The rotating floor of a toy arm's turntable has its underside as datum. Below it, a gear offers four keys, 3.6 mm across and 2.8 mm long, at a radius of 7.5 mm, and a fixed 6 mm pivot rises 4.7 mm through the centre to a screw with a 9 mm flange; a fixed ring of 44 to 45.6 mm radius lies 0.4 mm lower and runs 127 degrees each way from the front; across the open back a straight wall, 42.3 to 44 mm from the centre, lies 0.5 mm lower. Above, a cover with a skirt of 46.2 mm inner radius is held by four 2.3 mm tapping screws at a radius of 37 mm, seated 7 mm up, and has a 2 mm wide key that reaches in to radius 44.2 at the front. The turntable must turn 135 degrees each way before it meets two stops, 140 degrees from the front at radius 39 and 0.5 mm below the datum, with nothing else in front of them between radius 36 and 43; it takes 1.25 N m of twist and 0.6 N m of tipping, indoors; 50,000 are made a year.

A 6 mm pivot alone would let the arm lean, so the disc is 92 mm across and reaches over the fixed ring. After 0.4 mm of tilt its rim rests there, or after 0.5 mm on the wall at the back, and takes the tipping moment. It also fits the skirt with 0.2 mm to spare.

It is a 2 mm ABS plate, moulded with everything standing up from it: a hub 4.6 mm high, which leaves 0.1 mm of play under the screw's flange, sockets for the four keys, four bosses 7 mm high for the cover's screws, and a ring rib that stiffens the plate.

One lug hangs 3 mm below at radius 39. It is 4 mm wide, which takes 2.9 degrees off the 140, so the turntable stops at 137. The twist puts 1,250 / 39 = 32 N on it, under 3 MPa in shear. A slot in the front edge takes the cover's key, so the cover goes on one way only.

CAD program (CadQuery, mm):

```python
"""Turntable disc."""

from math import cos, radians, sin, tan
import cadquery as cq

CASE_WALL = 1.6
DRAFT, RIB_DRAFT, UNDRAFTED = 1, 0.6, 3  # two angles, and the depth that needs none
PLAY = 0.2  # at link pivots
LEAD_IN = 0.3
TAP_PILOT = 1.85
PEG_D, PEG_R, PEG_L, PEG_SOCKET = 3.6, 7.5, 2.8, 3.75  # the joint gear's four keys
BOX_T = 28
PIVOT_D = 6


def polar(r, angle, centre=(0, 0)):
    return centre[0] + r * cos(radians(angle)), centre[1] + r * sin(radians(angle))


GAP = 0.3  # between a link and its gearbox
HUB_SEAT = 4.6
BASE_R = 48
FLOOR_Z = 9.5  # the round floor that carries the base gearbox
BASE_FACE = FLOOR_Z + BOX_T
TABLE_Z = BASE_FACE + GAP
TABLE_SCREWS, TABLE_SCREW_Z = [polar(37, a) for a in (45, 135, 225, 315)], 46.4
TABLE_DISC_D, STOP_R, STOP_H = 92, 39, 3
TABLE_KEY_R, TABLE_KEY_W = 44.2, 2  # lets the cover onto the disc one way only


def taper(z0, z1):
    """How much a round's radius at each end differs from that at its middle."""
    depth = abs(z1 - z0)
    return 0 if depth <= UNDRAFTED + 0.01 else depth / 2 * tan(radians(RIB_DRAFT))


def core_pin(d, z0, z1, lead=LEAD_IN):
    """The pin of a cored hole from z0 to z1, with a lead-in at z0."""
    way, off = 1 if z1 > z0 else -1, taper(z0, z1)
    return (
        cq.Workplane("XZ")
        .polyline([
            (0, z0),
            (d / 2 + off + lead, z0),
            (d / 2 + off, z0 + way * lead),
            (d / 2 - off, z1),
            (0, z1),
        ])
        .close()
        .revolve(360, (0, 0, 0), (0, 1, 0))
    )


PEGS = [polar(PEG_R, a) for a in (45, 135, 225, 315)]


def make_turntable_disc():
    boss_top = TABLE_SCREW_Z - CASE_WALL - TABLE_Z
    top = cq.Workplane("XY", origin=(0, 0, 2))
    disc = (
        cq.Workplane("XY")
        .circle(TABLE_DISC_D / 2)
        .extrude(2)
        .union(top.circle(9.6 / 2).extrude(HUB_SEAT - 2))
    )
    for x, y in PEGS:
        disc = disc.union(top.moveTo(x, y).circle((PEG_D + 2.6) / 2).extrude(PEG_L + 0.2 - 2))
    disc = (
        disc
        .union(top.pushPoints(TABLE_SCREWS).circle(5.4 / 2).extrude(boss_top - 2, taper=DRAFT))
        .union(top.circle(32).circle(30.7).extrude(2))
        .union(cq.Workplane("XY").center(STOP_R, 0).rect(3, 4).extrude(-STOP_H))
    )

    key_start = TABLE_KEY_R - PLAY
    key = (
        cq.Workplane("XY")
        .center((key_start + BASE_R) / 2, 0)
        .rect(BASE_R - key_start, TABLE_KEY_W + 0.2)
        .extrude(2)
    )
    disc = disc.cut(key).cut(core_pin(PIVOT_D + PLAY, 0, HUB_SEAT))

    socket = core_pin(PEG_SOCKET, 0, PEG_L + 0.2)
    for x, y in PEGS:
        disc = disc.cut(socket.translate((x, y, 0)))
    pilot = core_pin(TAP_PILOT, boss_top, 0)
    for x, y in TABLE_SCREWS:
        disc = disc.cut(pilot.translate((x, y, 0)))
    return disc


result = make_turntable_disc()
```
